A worm reducer with its motor, about 80 kg, hangs under a welding turntable from a steel tube. This part joins the two. Heights are from the reducer's upper face.

- The reducer offers a round face of 250 mm, a centring spigot of 180 mm that stands 4 mm high, and eight M12 threads, 22 mm deep, on a 215 mm circle.
- The tube is 127 mm outside. Its lower end is 12 mm above the face.
- The pinion shaft runs through tube and reducer, so both must be in line.
- M12 screws go in from above, beside the tube.
- When the clutch slips, the joint takes 720 N m about its axis, in both directions, and 4 kN sideways at 81 mm below the face.
- 60 machines a year, one piece in each.

Alignment decides how this ring is made. It is laser-cut from S235 and welded to the tube; then face, recess and holes are cut in line with the bearing's seat, so weld distortion doesn't tilt the reducer.

The recess is 180 mm to H7 and centres the reducer. It is 5 mm deep for a 4 mm spigot, so the outer faces meet first.

The ring is 250 mm across, like the reducer's face, and 18 mm thick. An M12 x 40 screw with its washer then reaches 19.5 mm into the 22 mm thread. The eight 13.5 mm holes have 10.75 mm of metal both toward the recess and toward the rim. At slip each screw's share is 720 / (8 x 0.1075) = 840 N.

The 127.3 mm bore takes the tube for its upper 6 mm. The 7 mm below stay free for a fillet weld inside, besides the one outside.

CAD program (build123d, mm):

```python
"""Reducer flange."""

import math
from build123d import *

EDGE = 0.5
REDUCER_FLANGE, REDUCER_SPIGOT, REDUCER_CIRCLE, REDUCER_BOLTS = 250, 180, 215, 8
FLANGE_T = 18
FLANGE_RECESS = 5
TUBE_D = 127
TUBE_HOLE = TUBE_D + 0.3
CLEARANCE = {4: 4.5, 6: 6.6, 8: 9, 10: 12, 12: 13.5, 16: 17.5}


def polar(radius, angle):
    return radius * math.cos(math.radians(angle)), radius * math.sin(math.radians(angle))


def bolt_circle(diameter, count, start=0):
    return [polar(diameter / 2, start + k * 360 / count) for k in range(count)]


def outline(points, plane=Plane.XZ):
    """A closed polygon; on the XZ plane it is the half section of a turned piece."""
    with BuildSketch(plane) as sketch:
        with BuildLine():
            Polyline(*points, close=True)
        make_face()
    return sketch.sketch


REDUCER_HOLES = bolt_circle(REDUCER_CIRCLE, REDUCER_BOLTS, 180 / REDUCER_BOLTS)

recess, bore = REDUCER_SPIGOT / 2, TUBE_HOLE / 2
with BuildPart() as piece:
    revolve(outline([(recess + EDGE, 0), (REDUCER_FLANGE / 2, 0), (REDUCER_FLANGE / 2, FLANGE_T), (bore, FLANGE_T),
                     (bore, FLANGE_RECESS), (recess, FLANGE_RECESS), (recess, EDGE)]))
    with Locations(*REDUCER_HOLES):
        Hole(CLEARANCE[12] / 2)

result = piece.part
```
